- Sets the distance between a motor's rotor core and its front ball bearing, and turns with both.
- The faces of core and bearing are 4.7 mm apart.
- The shaft between them is 8.0 mm across. The piece slides on from the shaft's end, core side first.
- The bearing's inner ring offers a face 11.9 mm across. Right outside it stands a fixed shield with a 12.0 mm bore, which must not be touched.
- A spring and the load along the shaft press core and bearing together with up to 45 N.
- The core is magnetic, and its flux should stay out of the bearing.
- Speed to 1,000 rpm, at up to 130 °C.
- 200,000 a year.

With 45 N to carry, a plain sleeve is enough. At its weakest end it has about 42 mm² of face, so it sees 1.1 MPa. Glass-filled PA6 bears that when hot, and unlike a steel sleeve it leads no flux into the bearing. Moulded to length, it needs no machining.

The outside is 11.5 mm at the core and tapers by 1° a side to about 11.3 mm at the bearing. The small end faces the inner ring and stays at least 0.2 mm clear of the fixed shield, even off centre. The bore is 8.2 mm at the bearing and opens slightly toward the core, so the sleeve slides over the shaft and still sits near enough to centre. A 0.3 mm chamfer at the core end leads it on.

CAD program (CadQuery, mm):

```python
"""Front spacer."""

import math
import cadquery as cq

BELL_L = 12
OUTER_DRAFT = 1
SPIGOT_H = 1.2  # the hub of the motor's front end bell stands this far beyond the bell's rim
LEAD_IN = 0.3
SPACER_D = 11.5  # bears on the inner ring only
SPACER_BORE = 8.2
ROTOR_CLEAR = 0.5  # from that hub to the rotor core
ROTOR_AT = BELL_L + SPIGOT_H + ROTOR_CLEAR
BEARING_W = 7
FRONT_BEARING_AT = 2
FRONT_SPACER_L = ROTOR_AT - FRONT_BEARING_AT - BEARING_W
LINER_DRAFT = 0.5


def tan(degrees):
    return math.tan(math.radians(degrees))


length = FRONT_SPACER_L

sleeve = (
    cq.Workplane("XZ")
    .polyline(
        [
            (SPACER_BORE / 2 + length * tan(LINER_DRAFT), 0),
            (SPACER_D / 2, 0),
            (SPACER_D / 2 - length * tan(OUTER_DRAFT), length),
            (SPACER_BORE / 2, length),
        ]
    )
    .close()
    .revolve(360, (0, 0, 0), (0, 1, 0))
    .faces("<Z")
    .edges(cq.selectors.RadiusNthSelector(0))
    .chamfer(LEAD_IN)
)

result = sleeve
```
